Wire must not touch the iron where it turns round the end of a stator tooth. The tooth is 5.4 mm wide, and its winding window runs from 21 to 29.1 mm from the shaft axis; the bore inside it has a 20 mm radius. A 1.2 mm hole in the core at 30.2 mm can locate the piece. Slot films 0.2 mm thick stand 2 mm out of the core on both flanks and have to overlap it. The coil is 54 turns of 0.6 mm wire in six layers, which rise 7 mm above the core and see 680 V at about 125 °C. At the rear end a circuit board must rest at least 1.5 mm clear of the wire. At the front end the hub of the front shield ends 10 mm from the core. With one piece at each end of twelve teeth, 10,000 motors use 240,000 a year.

Moulding suits 240,000 small pieces with cheeks and a peg. Glass-filled PA6 in a flame-retardant grade stays stiff under the wire at 125 °C. The parting line is the face that lies on the core, so everything draws straight.

The saddle is as wide as the tooth, so that the slot films lie flat along its flanks. It stands 3.2 mm high with 1 mm corner radii for the wire to bend round, and is hollow underneath to keep its walls at 1.1 mm. Two cheeks 1 mm thick and 7.1 mm high hold the six layers in. The outer cheek is 13.6 mm wide and the inner 10.2 mm, as the space narrows toward the bore.

A 3 mm post on the inner cheek rises to 8.6 mm and carries the board above the 7 mm end turns. One mould serves both ends. The 1.1 mm peg stops the piece shifting before the wire traps it.

The part in CadQuery (millimetres):

```python
"""Tooth insulator. As wide as the tooth, so that both liners lap onto its flanks and into the corners of its cheeks.

z = 0 is the face that lies on the core, and z points away from the core. The origin is at the middle of the winding window, 25.05 from the shaft axis, and y points away from the shaft.
"""

import cadquery as cq

TOOTH_W = 5.4
TIP_Y = 21
YOKE_Y = 29.1
PEG_D = 1.1
PEG_Y = 30.2
PEG_L = 2
LINER_T = 0.2
OVERHANG = 2
CHEEK_T, CHEEK_H, CHEEK_WS, NOSE_R, NOSE_WALL = 1, 7.1, (10.2, 13.6), 1, 1.1
POST_W, POST_H = 3, 8.6  # carries the board 1.5 clear of the end turns
WINDOW_Y, WINDOW_H = (TIP_Y + YOKE_Y) / 2, YOKE_Y - TIP_Y
NOSE_H = OVERHANG + NOSE_R + LINER_T
PEG_CHAMFER = 0.15


def rounded_rect(width, height, radius):
    return cq.Sketch().rect(width, height).vertices().fillet(radius)


cheek = (WINDOW_H + CHEEK_T) / 2
cap = (
    cq.Workplane("XY")
    .box(TOOTH_W, 2 * cheek, NOSE_H, centered=(True, True, False))
    .edges("|Y and >Z")
    .fillet(NOSE_R)
)
for y, width, height in ((-cheek, CHEEK_WS[0], CHEEK_H), (cheek, CHEEK_WS[1], CHEEK_H), (-cheek, POST_W, POST_H)):
    cap = cap.union(
        cq.Workplane("XY", origin=(0, y, 0))
        .placeSketch(rounded_rect(width, CHEEK_T, 0.3))
        .extrude(height, taper=0.5)
    )

pocket = (
    cq.Workplane("XY")
    .placeSketch(rounded_rect(TOOTH_W - 2 * NOSE_WALL, WINDOW_H - 0.4, 0.6))
    .extrude(NOSE_H - NOSE_WALL, taper=2)
)
cap = cap.cut(pocket)

peg = (
    cq.Workplane("XZ", origin=(0, PEG_Y - WINDOW_Y, 0))
    .polyline(
        [
            (0, -PEG_L),
            (PEG_D / 2 - PEG_CHAMFER, -PEG_L),
            (PEG_D / 2, -PEG_L + PEG_CHAMFER),
            (PEG_D / 2, 0),
            (PEG_D / 2 + 0.1, 0),
            (PEG_D / 2, PEG_L),
            (0, PEG_L),
        ]
    )
    .close()
    .revolve(360, (0, 0, 0), (0, 1, 0))
)

result = cap.union(peg)
```
